This is one half of a rain cover for a flying camera's pan drive; ten are needed yearly. The other half, already drawn, is 156.6 mm across and reaches from 5 to 155 mm up, with a 15 mm rounded top edge. They should match, with a 1 mm sealed seam.

Datum: pan axis, at the base's underside. The base is a 152 mm disc with M4 threads 20 mm up, at 45° to either side of your half's middle. Frame stubs, 40 mm wide and 40 mm high, leave along the seam. Electronics rise to 110 mm, and a slip ring on the axis to 114 mm.

A 40 mm wide beam above the seam can come down to 117 mm. A levelling drive, 70 mm across, points outward over your half. It swings about a point 217 mm up on the axis, to 31° below level, and 3° further when its rubber stop gives.

Ten covers a year don't pay for a mould, so this half is printed. ASA stands sun and rain. A 2 mm wall follows every surface, and the part prints on its crown, with supports under the two hollows and the rounded edge.

The outside repeats the other half's cylinder and rounded edge. Inside, 76.3 mm radius slips over the base with 0.3 mm to spare. Along the seam a saddle, 44 mm wide overall, drops to 117 mm. At its lowest the beam just touches the saddle's floor, and 1 mm remains above the slip ring.

The dish is a cylinder of 37 mm radius, aimed 34° down from the drive's pivot. It clears the drive by about 2 mm even with the stop pressed in, and still passes above the electronics. Notches up to 41.5 mm, 48 mm wide across both halves, let the frame stubs out. Two M4 screws hold the half from the side, so it comes off without disturbing the beam.

The model, in CadQuery:

```python
"""Dished pan cover."""

import math
import cadquery as cq

Z_TILT = 159
Z_LOW_BEAM, Z_MID_BEAM, Z_GIMBAL = (Z_TILT + rise for rise in (380, 560, 640))
CLEAR = {3: 3.4, 4: 4.5, 5: 5.5, 6: 6.6}
TUBE = 40
TRIM_DOWN = 63
PILLOW_FOOT = Z_GIMBAL - Z_MID_BEAM - TUBE / 2
STOP_ANGLE = 31
PAN_D = 152
PAN_COVER_R, PAN_COVER_TOP, PAN_COVER_WALL, PAN_COVER_EDGE, PAN_COVER_SEAM = 78.3, 155, 2, 15, 1
PAN_COVER_LIFT, PAN_COVER_SCREW_Z, PAN_COVER_ANGLES, PAN_COVER_NOTCH = 5, 20, (45, 135, 225, 315), (TUBE + 8, TUBE + 1.5)
SADDLE_W, SADDLE_Z = TUBE + 4, Z_MID_BEAM - Z_LOW_BEAM - TRIM_DOWN  # the middle beam sinks between the cover's halves
DISH_R, DISH_ANGLE = 37, STOP_ANGLE + 3  # with the beam trimmed right down, the levelling drive swings into a dish in this half
DISH_Z = SADDLE_Z + TUBE + PILLOW_FOOT


def polar(radius, angle):
    return radius * math.cos(math.radians(angle)), radius * math.sin(math.radians(angle))


def pan_cover_screws():
    screws = cq.Workplane("XY")
    for a in PAN_COVER_ANGLES[:2]:
        place = cq.Plane(
            origin=(*polar(PAN_COVER_R, a), PAN_COVER_SCREW_Z),
            xDir=(*polar(1, a + 90), 0),
            normal=(*polar(1, a), 0),
        )
        screws = screws.add(cq.Workplane(place).circle(CLEAR[4] / 2).extrude(-2 * PAN_COVER_WALL))
    return screws.combine()


def pan_cover_body(inset):
    saddle_z = SADDLE_Z - inset
    saddle = (
        cq.Workplane("XY", origin=(0, 0, saddle_z))
        .box(3 * PAN_COVER_R, SADDLE_W + 2 * inset, PAN_COVER_TOP - saddle_z, centered=(True, True, False))
    )
    dish = (
        cq.Workplane(cq.Plane(origin=(0, 0, DISH_Z), xDir=(1, 0, 0), normal=(0, *polar(1, -DISH_ANGLE))))
        .circle(DISH_R + inset)
        .extrude(PAN_D)
    )
    return (
        cq.Workplane("XY", origin=(0, 0, PAN_COVER_LIFT))
        .circle(PAN_COVER_R - inset)
        .extrude(PAN_COVER_TOP - inset - PAN_COVER_LIFT)
        .faces(">Z")
        .edges()
        .fillet(PAN_COVER_EDGE - inset)
        .cut(saddle)
        .cut(dish)
    )


def make_dished_pan_cover():
    """The half under the levelling drive."""
    notch = (
        cq.Workplane("YZ")
        .rect(PAN_COVER_NOTCH[0], 2 * PAN_COVER_NOTCH[1])
        .extrude(PAN_D, both=True)
        .edges("|X")
        .fillet(4)
    )
    other_half = (
        cq.Workplane("XY", origin=(0, -PAN_D, 0))
        .box(2 * PAN_D, PAN_D + PAN_COVER_SEAM / 2, PAN_COVER_TOP, centered=(True, False, False))
    )
    return (
        pan_cover_body(0)
        .cut(pan_cover_body(PAN_COVER_WALL))
        .cut(notch)
        .cut(other_half)
        .cut(pan_cover_screws())
    )


result = make_dished_pan_cover()
```
